A clutch lever on a winch needs a gate that stops it at both ends of its swing and latches it there. Datum: the top face of the housing, at the centre of four M8 threads spaced 72 × 48, with x toward the drum.

The lever is a 22 mm round. It pivots 67 below the datum at x = 30, and its axis passes 19 from the pivot on the side away from the drum. It leans 15° away from the drum when engaged and 1.5° when free. A 6 mm cross pin, 30 long, sits 78 from the pivot along the lever. The operator lifts lever and pin by 14 to swing it.

The housing's face is 94 × 69, and a rubber boot has to clip over the gate's edge. A hard shove puts about 400 N on a stop. Rain and mud get at it if the boot tears. 400 a year.

The latch heights set the thickness. Because the lever leans less when free, the pin then sits higher, its underside 7.5 above the housing. When engaged it is nearly at the bottom. A plate of 12.7 mm catches it in both places, and the 14 mm lift still clears the top. S355 of that gauge can be laser cut in one pass and zinc-plated.

The long slot is 23.5 wide for the 22 mm lever. Its ends are the stops, placed where the leaning lever touches: at the top edge when engaged and the bottom edge when free, with 0.15 to spare. Two cross slots, 33 long, take the pin. They are 10.7 and 9.3 wide for a 6 mm pin. The first needs its width because the pin drops at a 15° slant through a straight-cut slot.

The plate is 98 × 73, so it overhangs the housing by 2 mm all round and the boot's lip can snap under it. The four screws are countersunk to leave the top clear for the boot.

The model, in CadQuery:

```python
"""Shift plate."""

from math import cos, radians, tan
import cadquery as cq

CLEAR = {6: 6.6, 8: 9, 10: 11, 16: 17.5}
PIVOT_X = 26
PIVOT_Z = 68
TOP_X = -4
TOP_Z = 135
PLATE_BOLTS = (72, 48)
LEAN = 15
SWING = 13.5
STEM_U = -19
HANDLE_D = 22
LATCH_L = 30
NOTCH_W = 7
PLATE, PLATE_R, PLATE_T, GATE_PLAY = (98, 73), 3, 12.7, 0.15
SINK_D = 19
PLATE_TOP = TOP_Z + PLATE_T


def handle_x(u, z, swing):
    """Where a line along the handle, u from the pivot, crosses the height z; counted from the shift plate's middle.

    The height z, like the PIVOT and TOP values, counts from a point on the drum's axis, 135 below the brief's datum and 4 nearer the drum.
    """
    lean = radians(LEAN - swing)
    return PIVOT_X - TOP_X + u / cos(lean) - (z - PIVOT_Z) * tan(lean)


def rounded_block(x, length, width, radius):
    """A block as thick as the plate, centred on x, with rounded upright edges."""
    return cq.Workplane("XY").center(x, 0).rect(length, width).extrude(PLATE_T).edges("|Z").fillet(radius)


def shift_plate_blank():
    """The ends of the long slot stop the handle; the latch pin drops into the two cross slots."""
    gate = (handle_x(STEM_U - HANDLE_D / 2, PLATE_TOP, 0), handle_x(STEM_U + HANDLE_D / 2, TOP_Z, SWING))
    blank = rounded_block(0, *PLATE, PLATE_R)
    blank = blank.cut(rounded_block(sum(gate) / 2, gate[1] - gate[0] + 2 * GATE_PLAY, HANDLE_D + 1.5, 5))
    for swing, spare in ((0, 0), (SWING, 2)):
        notch = (handle_x(STEM_U - NOTCH_W / 2, PLATE_TOP, swing), handle_x(STEM_U + NOTCH_W / 2, TOP_Z, swing) + spare)
        blank = blank.cut(rounded_block(sum(notch) / 2, notch[1] - notch[0], LATCH_L + 3, 1))
    return blank


plate = (
    shift_plate_blank()
    .faces(">Z")
    .workplane(origin=(0, 0, PLATE_T))
    .rarray(*PLATE_BOLTS, 2, 2)
    .cskHole(CLEAR[8], SINK_D, 90)
)

result = plate
```
